This ring shrouds an underwater vehicle's stern propeller and ties the whole stern together. Positions are measured aft from its front edge.

The propeller is 256 mm in diameter, and its blade tips sweep from 131 to 148 mm. Three struts hold the thruster. They end 131.8 mm from the axis at 24 mm, one straight down and two 30 degrees above level, each with an M6 thread in its end.

Level stern planes meet the ring 135 mm from the axis on both sides, with M6 fixings at 45, 85 and 167 mm. A tail hollowed to 135.1 mm radius sits on top, with M6 rods at 90 and 195 mm.

The thruster pushes with 150 N either way, and the ring takes knocks on deck. It may be up to 250 mm long. Sea water; ten a year.

Struts inside and planes outside leave 3 mm for the wall. A casting or a spun nozzle would want a tool; a plain cylinder rolled from sheet doesn't, and ten a year can't carry one. 5052-H32 rolls and welds well and stands sea water when painted.

The ring is 270 mm outside and 264 inside, which gives the blades 4 mm at the tips. It is 225 mm long: that covers the struts in front and leaves 30 mm of metal behind the last tail rod.

The blank is cut, rolled and closed with one welded seam. The eleven 6.6 mm holes are drilled afterwards in a jig, because rolling would pull them out of round and out of place. The nearest screw heads and nuts lie at 167 mm and 90 mm, clear of the blades.

A straight wall gives up some thrust against a shaped nozzle. I accept that for the price.

CAD program (FreeCAD, mm):

```python
"""Duct. z runs aft from its front edge, and y points down. Names in _Y are measured aft from the vehicle's origin, 850 ahead of that edge."""

import math

import FreeCAD as App
import Part
from FreeCAD import Vector

CLEAR = {2: 2.4, 3: 3.4, 4: 4.5, 5: 5.5, 6: 6.6, 8: 9, 12: 13}  # ISO 273 medium, but fine for M12


def sin(angle):
    return math.sin(math.radians(angle))


def cos(angle):
    return math.cos(math.radians(angle))


def radial(r, z, angles):
    return [(Vector(r * cos(a), r * sin(a), z), Vector(-cos(a), -sin(a), 0)) for a in angles]


DUCT_R, DUCT_T, DUCT_Y, DUCT_L = 135, 3, 850, 225
STERN_POD_Y = 867
TIE_Y = 1017
DUCT_SCREW_Y = (895, 935)

screw = 6
screw_z = screw + 1

STRUT_ANGLES = (90, 210, 330)
TAIL_BOLT_Y = (940, 1045)
DUCT_IN = DUCT_R - DUCT_T
DUCT_STRUT_HOLES = radial(DUCT_R, STERN_POD_Y + screw_z - DUCT_Y, STRUT_ANGLES)
DUCT_HOLES = DUCT_STRUT_HOLES + [spot for y in (*DUCT_SCREW_Y, TIE_Y) for spot in radial(DUCT_R, y - DUCT_Y, (0, 180))] + [spot for y in TAIL_BOLT_Y for spot in radial(DUCT_R, y - DUCT_Y, [270])]

part = Part.makeCylinder(DUCT_R, DUCT_L)
part = part.cut(Part.makeCylinder(DUCT_IN, DUCT_L))
part = part.cut([Part.makeCylinder(CLEAR[6] / 2, DUCT_T + 1, at, along) for at, along in DUCT_HOLES])

result = part
Part.show(result)
```
